Design the short pipe that drains a process bowl into fixed plumbing. The bowl is lowered into the machine from above, and the pipe must find its socket blind.

Heights are from the floor of the socket, on one vertical axis:
- socket: 32 bore, mouth at 42, with a rubber lip ring between 32 and 40
- bowl floor: PP, with a 32 hole from its underside at 136 up to the drain channel at 143.2

Welding scatters the bowl's height by up to 5 mm either way. The pipe must stay sealed, must never touch the socket's floor, and must leave no puddle in the channel. It carries water-based chemicals and rinse water up to 65 °C, by gravity. Twenty a year.

Both ends are 32 across, so I start from PP pipe of 32 × 3, which leaves a 26 bore and welds to the bowl.

The top ends at 143, just under the channel's floor, so no rim holds water back. The bottom ends at 10. With 5 mm of scatter it still clears the socket's floor by 5, and the 133 mm pipe grows by only about 1 mm in hot water. The pipe goes 32 mm into the socket, well past the lip ring.

A square sawn end would catch that ring and could roll it out of its groove, unseen. So the lower 6 mm taper by 1.6 on the radius, about 15°. This leaves 1.4 mm of wall at the tip, enough for a lead-in that carries no load. The pipe is sawn to length and the taper turned.

CAD program (OpenSCAD, mm):

```openscad
// Drain stub. z = 0 is its lower end, which stands 10 above the socket's floor.
// GUTTER and DRAIN_Z are heights from the machine's floor; the socket's floor lies at 459 there.

$fn = 96;

GUTTER = 608;
CHANNEL_DEPTH = [1, 6];
DUCT_WALL = 3;
STUB_LEAD = [1.6, 6];
STUB_PLAY = 10;
DRAIN = 32;
DRAIN_BEND = 25;
DRAIN_Z = 429;
DRAIN_TOP = DRAIN_Z + 5;

outside = DRAIN;
length = GUTTER - CHANNEL_DEPTH[1] - DRAIN_TOP - DRAIN_BEND - STUB_PLAY;

radius = outside / 2;

rotate_extrude()
    polygon([
        [radius - DUCT_WALL, 0],
        [radius - STUB_LEAD[0], 0],
        [radius, STUB_LEAD[1]],
        [radius, length],
        [radius - DUCT_WALL, length]
    ]);
```
